The middle of a tractor's driven front axle: it holds the differential and rocks on a lengthwise axis under the frame. Datum: where that axis crosses the wheel shafts.

- Two pivot bushes, 100 mm bore and 54 mm long, start 135.5 mm ahead and behind; together they carry 30 kN
- The drive pinion enters from the rear on two 80 mm bearings, 18 mm wide, which start at 104 and 160 mm; a seal carrier closes them at 190 mm with six M5 screws on a 90 mm circle
- A 176 mm crown wheel turns inside
- Left and right axle arms meet it at 88 mm, each with a 195.85 mm spigot 8 mm deep and eight M10 bolts on 220 mm
- The steering cylinder, pushing 20 kN sideways, bolts on 130 mm below with four M12 at ±25 mm lengthwise and ±40 mm across; its axis runs 110 mm ahead of the datum, and at full lock the inner wheel's tie rod meets its rod 408 mm from the middle, slanting 12.7° to the rear
- The frame is 140 mm above the datum
- Mud, stones and oil; 120 a year

One casting does it all: a drum across the tractor with a trunnion at each end of the rocking axis. Ductile iron stands the shocks of an axle, and sand casting suits 120 a year.

The drum is bored 196 mm right through, which takes both spigots and lets the differential in from the side. Its wall is 14 mm, with thicker flanges for the M10 threads.

The pinion's bearings sit inside the rear trunnion and its root, which saves length. That leaves 10 mm of wall round the outer one, plenty when each trunnion carries 15 kN: 27.5 mm from the root, that bends the 100/80 mm tube with only 15,000 × 27.5 / 57,600 = 7 MPa, and the bush sees 15,000 / (100 × 54) = 2.8 MPa. The front trunnion is hollow too, but closed by a 16 mm end that keeps the oil in.

A pad underneath takes the steering cylinder. Its four bolts alone wouldn't hold it still: at full lock, with the inner wheel against a stone, 20 kN at 110 mm and the slanting tie rod's 4.5 kN at 408 mm twist the foot with 4.0 kNm, which with the push itself would put 25 kN sideways on the worst bolt, while a class 10.9 M12 clamped with 60 kN grips only 0.15 × 60 = 9 kN. So the pad has two holes for hardened 16 mm dowels, 16 mm deep, midway between the bolts lengthwise and 40 mm to either side; the cylinder's designer is asked for two 16 mm holes to match in its foot. Each dowel takes at most 54 kN, or 270 MPa in shear and 210 MPa against the iron, even with no help from friction. Four drilled ears clamp the casting to the mill, so that faces and bores can be cut from several sides.

The model, in FreeCAD:

```python
"""Centre housing."""

import math
import FreeCAD as App
import Part
from FreeCAD import Vector

GEAR_BEARING = (40, 80, 18)
LEAD_IN = 0.8  # chamfer at the mouth of a milled seat
SIDES = (-1, 1)  # left, right
ALONG_X = App.Placement(Vector(), App.Rotation(Vector(1, 1, 1), 120))  # sketch in (y, z), depth along x
ALONG_Y = App.Placement(Vector(), App.Rotation(Vector(1, 1, 1), 240))  # sketch in (z, x), depth along y
ALONG_Z = App.Placement()
PITCH = {5: 0.8, 10: 1.5, 12: 1.75}
ORIGIN = [(0, 0)]


def polar(radius, angle):
    return radius * math.cos(math.radians(angle)), radius * math.sin(math.radians(angle))


def circle_of(diameter, count, start=0):
    return [polar(diameter / 2, start + 360 * k / count) for k in range(count)]


def grid(xs, ys):
    return [(x, y) for x in xs for y in ys]


def slot(a, b, width):
    """A round-ended slot between two centres."""
    along = (b - a).normalize() * (width / 2)
    across = Vector(-along.y, along.x, 0)
    return Part.Face(Part.Wire([
        Part.LineSegment(a - across, b - across).toShape(),
        Part.Arc(b - across, b + along, b + across).toShape(),
        Part.LineSegment(b + across, a + across).toShape(),
        Part.Arc(a + across, a - along, a - across).toShape(),
    ]))


def block(x0, x1, y0, y1, z0, z1, radius):
    box = Part.makeBox(x1 - x0, y1 - y0, z1 - z0, Vector(x0, y0, z0))
    upright = [e for e in box.Edges if e.BoundBox.ZLength > (z1 - z0) / 2]
    return box.makeFillet(radius, upright)


def boss(diameter, start, end, at=ORIGIN, plane=ALONG_Z):
    cylinders = []
    for x, y in at:
        cylinder = Part.makeCylinder(diameter / 2, abs(end - start))
        cylinder.Placement = plane * App.Placement(Vector(x, y, min(start, end)), App.Rotation())
        cylinders.append(cylinder)
    return cylinders


def seat(diameter, mouth, floor, plane=ALONG_Z):
    """A bore that something is pushed into, with its lead-in."""
    cone = Part.makeCone(diameter / 2, diameter / 2 + LEAD_IN, LEAD_IN)
    cone.Placement = plane * App.Placement(Vector(0, 0, mouth - LEAD_IN), App.Rotation())
    return boss(diameter, mouth, floor, plane=plane) + [cone]


def tapped(size, mouth, end, at=ORIGIN, plane=ALONG_Z):
    """Blind threads from mouth to end; the core hole goes three pitches further."""
    core = round(size - PITCH[size] + 0.01, 1)
    core_end = end + math.copysign(3 * PITCH[size], end - mouth)
    return boss(size, mouth, end, at, plane) + boss(core, end, core_end, at, plane)


SHOULDER_BORE = 68
EAR_HOLE = 9


def ears(at, start, end, plane=ALONG_Z):
    """Clamping ears, by which a casting is bolted to the mill's table."""
    solids = []
    for x, y in at:
        spot = Vector(x, y, 0)
        ear = slot(spot, spot * (1 - 16 / spot.Length), 26).extrude(Vector(0, 0, end - start))
        ear.Placement = plane * App.Placement(Vector(0, 0, start), App.Rotation())
        solids.append(ear)
    return solids


CENTRE_HALF = 88
CENTRE_FLANGE = 244
CENTRE_BORE = 196
ARM_BOLTS = circle_of(220, 8, 22.5)
TRUNNION_D, TRUNNION, PINION_SHOULDER = 100, (135, 190), 104
CARRIER_SCREWS = circle_of(90, 6, 30)
RAM_PAD = -130
RAM_BOLTS = grid((-25, 25), (-40, 40))
RAM_DOWELS, RAM_DOWEL = [(0, -40), (0, 40)], (16, 16)  # the holes' diameter and depth; the dowels keep the steering cylinder's foot from slipping
EARS = [(z, side * x) for side in SIDES for z, x in ((94, 94), (-74, 110))]


def make_centre_housing():
    solids = boss(224, -CENTRE_HALF, CENTRE_HALF, plane=ALONG_Y)
    solids += boss(122, -TRUNNION[0], TRUNNION[0], plane=ALONG_X)
    solids += boss(TRUNNION_D - 0.1, -TRUNNION[1], TRUNNION[1], plane=ALONG_X)
    solids.append(block(-45, 45, -58, 58, RAM_PAD, -90, 12))
    for side in SIDES:
        solids += boss(CENTRE_FLANGE, side * (CENTRE_HALF - 28), side * CENTRE_HALF, plane=ALONG_Y)
    solids += ears(EARS, -8, 8, ALONG_Y)
    housing = solids[0].multiFuse(solids[1:]).removeSplitter()

    holes = boss(EAR_HOLE, -8, 8, EARS, ALONG_Y)
    holes += boss(CENTRE_BORE, -CENTRE_HALF, CENTRE_HALF, plane=ALONG_Y)
    holes += boss(SHOULDER_BORE, 16 - TRUNNION[1], TRUNNION[1], plane=ALONG_X)
    holes += seat(GEAR_BEARING[1], TRUNNION[1], PINION_SHOULDER, ALONG_X)
    for side in SIDES:
        holes += tapped(10, side * CENTRE_HALF, side * (CENTRE_HALF - 20), ARM_BOLTS, ALONG_Y)
    holes += tapped(12, RAM_PAD, RAM_PAD + 20, RAM_BOLTS)
    holes += boss(RAM_DOWEL[0], RAM_PAD, RAM_PAD + RAM_DOWEL[1], RAM_DOWELS)
    holes += tapped(5, TRUNNION[1], TRUNNION[1] - 13, CARRIER_SCREWS, ALONG_X)
    for hole in holes:
        housing = housing.cut(hole)
    return housing.removeSplitter()


result = make_centre_housing()
Part.show(result)
```
